400,000 a year are needed of this outer wheel half for a small toy tank. It carries the rubber belt and closes the outside of a drum that is already on the axle. All heights are in mm outward from the drum's flange face.

- Drum: a centring ring 29.8 across and 1.3 high; a hub face 5.8 across at 3.25; from there a spigot of 5 mm to height 6, with a flat 2 mm from the axis.
- Belt: 7 wide, between heights 0.2 and 7.2. It needs a smooth seat 32.8 across, which sets its tension. Its lugs are 1.2 high under a band of 1.7, and it must not climb off outward.
- Load: two belt runs of 1.7 N each, a quarter of a 165 g vehicle, and up to 41 mN m of torque.
- Nothing beyond height 14.
- It should look like a spoked road wheel. Indoor use, with falls from a table.

The belt seat decides this wheel: it must be round, smooth and 32.8 mm across, and the rest is light. Injection-moulded black ABS gives seat, flange, spokes and hub in one shot.

The barrel is about 1.5 mm thick and fits over the drum's centring ring with 0.1 mm all round. Its seat tapers by 0.1 mm in radius over its length for draft. The flange starts at height 7.4, 0.2 clear of the belt, and is 36.4 across, so it covers the lugs and 0.6 mm of the band.

Torque passes through a 5.1 mm socket with a flat, so the cement at the hub and barrel needn't carry it alone. A 0.05 mm gap at both faces leaves room for that cement. Six spokes, 1.5 mm thick, join hub and rim. They lie in a dish that rises 3.3 mm outward, with shallow flutes and small bolt heads for looks. The outer face ends at height 10.5.

The model, in CadQuery:

```python
"""Wheel. z runs outward along the axle; the drum's flange face, from which heights are counted, lies at z = 38."""

import math
import cadquery as cq

DRAFT = 0.7
GLUE = 0.05  # bond line
AXLE_Z = 18.5
BELT_PAD, BELT_BAND, BELT_LUG = 0.3, 1.7, 1.2
BELT_TIGHT = 1.1  # stretched on its seat, the belt stands this much higher than as moulded
SEAT_R = AXLE_Z - BELT_PAD - BELT_BAND - BELT_LUG + BELT_TIGHT
BELT_GUIDE = 0.6  # both flanges cover the fitted belt's lugs and this much of its band
FLANGE_R = SEAT_R + BELT_LUG + BELT_GUIDE
WHEEL_OUT, WHEEL_FLANGE, WHEEL_MOUTH_R = 48.5, 45.4, 13.4
SPOKES, SPOKE_THICK = 6, 1.5
SPOKE_LINE = [(4.6, 42.9), (9, 43.8), (14.2, 46.2)]  # the dish of the spokes' faces: radius, place
DRUM_OUT = 38
SPIGOT, SPIGOT_FLAT, SPIGOT_END = 5, 2, 44


def inset(points, by):
    """A closed outline moved inward."""
    ring = [cq.Vector(*p) for p in points]
    hand = math.copysign(1, sum(a.cross(b).z for a, b in zip(ring, ring[1:] + ring[:1])))
    moved = []
    for before, p, after in zip(ring[-1:] + ring[:-1], ring, ring[1:] + ring[:1]):
        m, n = (cq.Vector(0, 0, hand).cross(way).normalized() for way in (p - before, after - p))
        moved.append((p + (m + n) * (by / (1 + m.dot(n)))).toTuple()[:2])
    return moved


def drafted(outline, root, tip):
    """An outline at tip, drawn up along z to root, where it is larger by the draft."""
    wider = inset(outline, -(root - tip) * math.tan(math.radians(DRAFT)))
    return (
        cq.Workplane("XY", origin=(0, 0, tip))
        .polyline(outline).close()
        .workplane(offset=root - tip)
        .polyline(wider).close()
        .loft(ruled=True)
    )


def keyed(d, z0, z1):
    """The spigot, or its socket, with the flat that keys wheel and drum."""
    flat = SPIGOT_FLAT + (d - SPIGOT) / 2
    beyond = cq.Workplane("XY", origin=(flat, 0, z0)).box(d - flat, 2 * d, z1 - z0, centered=(False, True, False))
    return cq.Workplane("XY", origin=(0, 0, z0)).circle(d / 2).extrude(z1 - z0).cut(beyond)


def dish(lift, thick):
    """The dished sheet in which the spokes lie."""
    top = [(r, z + lift) for r, z in SPOKE_LINE]
    back = [(r, z + lift - thick) for r, z in SPOKE_LINE]
    return (
        cq.Workplane("XZ")
        .moveTo(*top[0])
        .threePointArc(top[1], top[2])
        .lineTo(*back[2])
        .threePointArc(back[1], back[0])
        .close()
        .revolve(360, (0, 0, 0), (0, 1, 0))
    )


flute = drafted([(7.2, -0.15), (13.1, -0.6), (13.1, 0.6), (7.2, 0.15)], 48, 42).intersect(dish(0.6, 1))
spoke = (
    cq.Workplane("XY", origin=(0, 0, DRUM_OUT))
    .moveTo(4.4, 1.5)
    .threePointArc((8, 1.3), (14.5, 2.7))
    .lineTo(14.5, -2.7)
    .threePointArc((8, -1.3), (4.4, -1.5))
    .close()
    .extrude(12)
    .intersect(dish(0, SPOKE_THICK))
    .cut(flute)
)
# bolt heads
for x, y, z in [(12.2, -1.35, 44.4), (12.2, 1.35, 44.4), (6.1, 0, 42.4)]:
    spoke = spoke.union(cq.Workplane("XY", origin=(x, y, z)).circle(0.5).extrude(1.2))

rim = (
    cq.Workplane("XZ")
    .polyline([
        (15, DRUM_OUT + GLUE), (SEAT_R - 0.05, DRUM_OUT + GLUE), (SEAT_R + 0.05, WHEEL_FLANGE),
        (FLANGE_R, WHEEL_FLANGE), (FLANGE_R - 0.05, WHEEL_OUT), (15.7, WHEEL_OUT),
        (15.3, 47.3), (WHEEL_MOUTH_R, 47), (WHEEL_MOUTH_R, 45.5), (14.85, 45.5),
    ])
    .close()
    .revolve(360, (0, 0, 0), (0, 1, 0))
    .faces(">Z").edges(cq.selectors.RadiusNthSelector(-1)).fillet(0.9)
)

# hub with its domed cap
dome_r = (3.2**2 + 0.6**2) / (2 * 0.6)
half = math.asin(3.2 / dome_r) / 2
hub = (
    cq.Workplane("XZ")
    .polyline([(3.2, 45.7), (3.2, 45.1), (3.9, 45.1), (4.3, 44.6), (4.4, 43.2), (5.5, 43), (5.5, 41.3), (0, 41.3), (0, 46.3)])
    .threePointArc((dome_r * math.sin(half), 46.3 - dome_r * (1 - math.cos(half))), (3.2, 45.7))
    .close()
    .revolve(360, (0, 0, 0), (0, 1, 0))
)

wheel = rim.union(hub)
for i in range(SPOKES):
    wheel = wheel.union(spoke.rotate((0, 0, 0), (0, 0, 1), i * 360 / SPOKES))
wheel = wheel.cut(keyed(SPIGOT + 0.1, 41.3, SPIGOT_END + 0.2))

result = wheel
```
